We need a plain bearing between a chromed 13.5 mm tube and the steel collar that it slides and turns in. The tube carries a large dome and is moved by hand before every show.

Measure from the collar's top face. The collar is bored 16 mm right through, 24 mm long, with a 0.5 mm chamfer at the top. Its lower 16 mm are a spigot, glued into a tube of 18.2 mm bore that runs on below it. An M5 wing screw comes in radially 4 mm below that face and must press on the tube itself. The bearing goes in from above before the tube, which follows from below.

At the bottom of its travel the dome's support, at least 22 mm across, comes down on the bearing, with 165 N if someone leans on the dome. At the top of the travel a sleeve of 15.9 mm, 0.9 thick, knocks against the bearing's lower end. It must stay put both times, without glue. Four a year.

Both ends of the travel push on this bearing, so it needs a stop at each end of the collar. I turn it from acetal, which slides well on chrome.

The shank is 15.9 mm in the 16 mm bore, and its own bore of 13.75 gives the tube 0.25 mm of play. A bead 22 mm across and 4.5 high lies on the collar. Between the collar's chamfer and the bead's 2 mm rounding, about 25 mm² bear the 165 N, or 7 MPa.

A slit 5.6 mm wide runs the whole length. It lets the M5 screw reach the tube, and it lets the bearing close as it is pushed in. At the lower end a tapered lip of 16.9 mm snaps out under the collar with 0.1 mm to spare. Passing the bore takes 0.9 mm off its diameter. Once the tube is inside, only 0.25 mm is left to close, so the lip can't come back out.

The part in CadQuery (millimetres):

```python
"""Upper liner. Its bead sits on the collar and its lip snaps out under the spigot; the wing screw reaches the tube through its slit."""

import cadquery as cq

UPPER_D = 13.5
EDGE = 0.5  # lead-in chamfers
COLLAR_H = 8
COLLAR_BORE = 16
COLLAR_SPIGOT_L = 16
BEAD_D, BEAD_H, BEAD_R = 22, 4.5, 2
LINER_PLAY = 0.1
SLIDE_PLAY = 0.25
UPPER_SLIT = 5.6
LINER_LIP = 0.45
LINER_LIP_L = 2.5


def half_section(*points):
    """A closed outline of (radius, z) points, to be revolved about z."""
    return cq.Workplane("XZ").polyline(points).close()


UPPER_LINER_L = COLLAR_H + COLLAR_SPIGOT_L + LINER_PLAY + LINER_LIP_L
UPPER_LINER_D, UPPER_LINER_BORE = COLLAR_BORE - LINER_PLAY, UPPER_D + SLIDE_PLAY
LIP_R, LIP_Z = COLLAR_BORE / 2 + LINER_LIP, LINER_LIP_L - UPPER_LINER_L
LIP_PROFILE = [(UPPER_LINER_D / 2, LIP_Z), (LIP_R, LIP_Z), (LIP_R, LIP_Z - EDGE), (UPPER_LINER_D / 2 - 0.2, -UPPER_LINER_L)]

shank, bore = UPPER_LINER_D / 2, UPPER_LINER_BORE / 2
liner = (
    half_section((bore, BEAD_H), (BEAD_D / 2, BEAD_H), (BEAD_D / 2, 0), (shank, 0), *LIP_PROFILE, (bore, -UPPER_LINER_L))
    .revolve(360, (0, 0, 0), (0, 1, 0))
    .edges("%CIRCLE")
    .edges(cq.selectors.RadiusNthSelector(-1))
    .fillet(BEAD_R)
)
slit = cq.Workplane("XY").box(BEAD_D, UPPER_SLIT, 3 * UPPER_LINER_L, centered=(False, True, True))

result = liner.cut(slit)
```
